Twelve equal tooth segments, 30° each, form the stator of an eight-pole servo motor, and this is the sheet from which each 36 mm long segment is stacked: 71 of it and one end sheet, pierced where this one has its pegs, so that one stack parts from the next in the die. Measured from the motor's axis, the rotor turns at a radius of 9.9 mm, and an aluminium frame with a 36.5 H6 bore is shrunk over the closed ring with up to 0.07 mm of interference. Each tooth is wound before the ring is closed, with 64 turns of 0.33 mm wire over 0.125 mm film, and plastic end pieces locate in it by 0.9 mm pegs at a radius of 16.2 mm. At 5,000 r/min the field alternates at 333 Hz; peak torque pushes each tooth tip sideways with 8 N. The need is 42.6 million a year.

At 333 Hz solid iron would lose too much to eddy currents, so the tooth is built from 0.5 mm M400-50A sheet, stamped.

The tooth is 3 mm wide. The wire needs 64 × 0.33² = 7.0 mm² on each side, and the slot gives the coil 7.2. A tooth of 3.5 mm would take about 1 mm² from that, and the coil would no longer fit. The tip widens to 4.7 mm and leaves 0.35 mm of air to the rotor. The yoke is at least 2.2 mm deep at the joints, where it carries half the tooth's flux.

A dovetail on one side enters a socket on the next segment with 0.03 mm of play, so wound segments slide together endwise. The outer radius is 18.285 mm, which gives the frame its full interference.

Three half-sheared pegs, 0.8 mm across and 0.25 high, press into the next sheet's pits. The stack therefore leaves the die in one piece, without glue or welding. A 1 mm hole takes the end piece's peg.

The part in build123d (millimetres):

```python
"""Lamination. Its three pegs are pressed into the pits of the next sheet as the die stacks them."""

from math import cos, radians, sin, tan
from build123d import *

SQUARE = 40
TEETH = 12
STATOR_D, STATOR_BORE = 36.5, 20.5
SHRINK_FIT = 0.07  # at its tightest: the closed ring is gauged to 0 / -0.015, and the frame goes on at 170 C
SHEET = 0.5
TOOTH_W, TIP_W, TIP_X, YOKE_X, SLOT_R = 3, 4.7, 11, 15.5, 0.4
DOVETAIL_AT, DOVETAIL_NECK, DOVETAIL_TIP, DOVETAIL_L, DOVETAIL_R, DOVETAIL_PLAY = 17.1, 0.7, 1.2, 0.8, 0.25, 0.03
STACK_HOLE_X, STACK_HOLE_D = 16.2, 1
INTERLOCKS, INTERLOCK_D, INTERLOCK_H, INTERLOCK_TIGHT = ((12.2, 0), (16.8, 2), (16.8, -2)), 0.8, 0.25, 0.01  # half-sheared pegs
FOOT = (Align.CENTER, Align.CENTER, Align.MIN)


def polar(radius, angle):
    return radius * cos(radians(angle)), radius * sin(radians(angle))


def slope(angle, length):
    return length * tan(radians(angle))


def nearest(sketch, *points):
    return [sketch.vertices().sort_by_distance((*point, 0))[0] for point in points]


def lamination_outline():
    """One tooth with its share of the yoke, about the motor's axis."""
    half, outer_r = 180 / TEETH, (STATOR_D + SHRINK_FIT) / 2
    joint_y = slope(half, YOKE_X)
    with BuildSketch() as outline:
        Polygon((YOKE_X, -joint_y), polar(SQUARE, -half), polar(SQUARE, half), (YOKE_X, joint_y), align=None)
        Circle(outer_r, mode=Mode.INTERSECT)
        Rectangle(YOKE_X, TOOTH_W, align=(Align.MIN, Align.CENTER))
        Rectangle(TIP_X, TIP_W, align=(Align.MIN, Align.CENTER))
        Circle(STATOR_BORE / 2, mode=Mode.SUBTRACT)
        fillet(nearest(outline, *[(x, side * TOOTH_W / 2) for x in (TIP_X, YOKE_X) for side in (1, -1)]), SLOT_R)
        for angle, play, mode in ((half, 0, Mode.ADD), (-half, DOVETAIL_PLAY, Mode.SUBTRACT)):
            neck, tip, length = DOVETAIL_NECK / 2 + play, DOVETAIL_TIP / 2 + play, DOVETAIL_L + play
            dovetail = [(DOVETAIL_AT + across, along) for across, along in ((-neck, 0), (neck, 0), (tip, length), (-tip, length))]
            Polygon(*dovetail, align=None, rotation=angle, mode=mode)
            fillet(nearest(outline, *[tuple(Vector(corner).rotate(Axis.Z, angle))[:2] for corner in dovetail[2:]]), DOVETAIL_R)
        with Locations((STACK_HOLE_X, 0)):
            Circle(STACK_HOLE_D / 2, mode=Mode.SUBTRACT)
    return outline.sketch


with BuildPart() as lamination:
    extrude(lamination_outline(), SHEET)
    with Locations(*INTERLOCKS):
        Cylinder(INTERLOCK_D / 2, INTERLOCK_H, align=FOOT, mode=Mode.SUBTRACT)
        with Locations((0, 0, SHEET)):
            Cylinder((INTERLOCK_D + INTERLOCK_TIGHT) / 2, INTERLOCK_H, align=FOOT)

result = lamination.part
```
